This pipe brings cooling water from a door's hose to the header at the coil's lower end. 1,200 a year.

Positions are in mm from the fin block's lower end (x, downward), room face (y, to the back) and hinge-side edge (z).
- Header end: a copper socket, 22.3 bore and 7 deep, with its floor at (42, 27.7, 285.7), open to the back.
- Hose end: a threaded copper fitting with the same socket. The pipe ends at (112, 103.1, 70), pointing down the door. The fitting reaches 24 further.
- A rubber-lined clip, 15 wide, for 22.2 pipe, holds it at (42, 103.1, 120), where it must run straight along z.
- The hose can pull on the fitting's mouth with 200 N, down the door or sideways.
- Flow is 27 l/min, at no more than 1.7 m/s. Rated at 20.7 bar, tested at 31.
- Both ends are joined by torch.

The sockets and clip call for 22.2 mm copper tube. A 1.2 mm wall leaves a 19.8 mm bore, and 27 l/min then runs at 1.46 m/s.

The route is three straight runs at right angles: back from the header, across towards the hinge, then down to the hose. One piece with two mandrel bends avoids two brazed elbows. Both bends have a 35 mm radius, about 1.6 diameters, so one bending tool does both. It leaves 40 and 35 mm of straight at the ends, ample for the 7 mm sockets, and the clip sits on straight pipe 7.5 mm clear of the nearer bend.

The hose's pull governs. The fitting's mouth is 94 mm beyond the clip, so a sideways 200 N gives 200 × 94 / 394 mm³ = 48 MPa at the clip. That is near the yield of annealed copper, and the bend just beyond has a thinner outer wall, so it has to be tested, and the torch kept away from that stretch.

CAD program (CadQuery, mm):

```python
"""Supply nozzle. x starts at the fin block's upper end, LENGTH above the brief's datum; y and z are the brief's."""

from math import cos, radians
import cadquery as cq

PITCH = 31.75
CIRCUITS = 18
ROWS = 3
STAGGER = 30  # the coil's middle row of tubes lies half a pitch further from the hinge
ROW_PITCH = PITCH * cos(radians(STAGGER))
ROW_Y = [(row + 0.5) * ROW_PITCH for row in range(ROWS)]
DEPTH = ROWS * ROW_PITCH
FIN_PITCH = 2.54  # 10 fins an inch
FINS, BAY_PACKS = 32, 4  # fins in a pack, and packs that butt together in a bay
BAYS = 5
PACK = FINS * FIN_PITCH
BAY = BAY_PACKS * PACK
SHEET_T = 1.5
COLLAR_H = 1.5
SUPPORT_X = [(i + 1) * BAY + i * (SHEET_T + COLLAR_H) for i in range(BAYS - 1)]
BAY_X = [0] + [x + SHEET_T + COLLAR_H for x in SUPPORT_X]
LENGTH = BAY_X[-1] + BAY
HEADER_D, HEADER_WALL = 22.2, 1.2  # 7/8 in copper water tube
HEADER_BORE = HEADER_D - 2 * HEADER_WALL
HEADER_X = 42  # from the fins
NOZZLE_Z = CIRCUITS / 2 * PITCH
SADDLE_FLOOR = 14
NOZZLE_R = 35
SUPPLY_Z = 70
SUPPLY_END = LENGTH + 112
CLIP_D = 28.2
STANDOFF_L = 8
NOZZLE_Y = DEPTH - SHEET_T + STANDOFF_L + CLIP_D / 2
SUPPLY_PATH = [(LENGTH + HEADER_X, ROW_Y[0] + SADDLE_FLOOR, NOZZLE_Z), (LENGTH + HEADER_X, NOZZLE_Y, NOZZLE_Z),
               (LENGTH + HEADER_X, NOZZLE_Y, SUPPLY_Z), (SUPPLY_END, NOZZLE_Y, SUPPLY_Z)]

line = cq.Wire.makePolygon([cq.Vector(*p) for p in SUPPLY_PATH]).fillet(NOZZLE_R)

result = (
    cq.Workplane("XZ", origin=SUPPLY_PATH[0])
    .circle(HEADER_D / 2)
    .circle(HEADER_BORE / 2)
    .sweep(line)
)
```
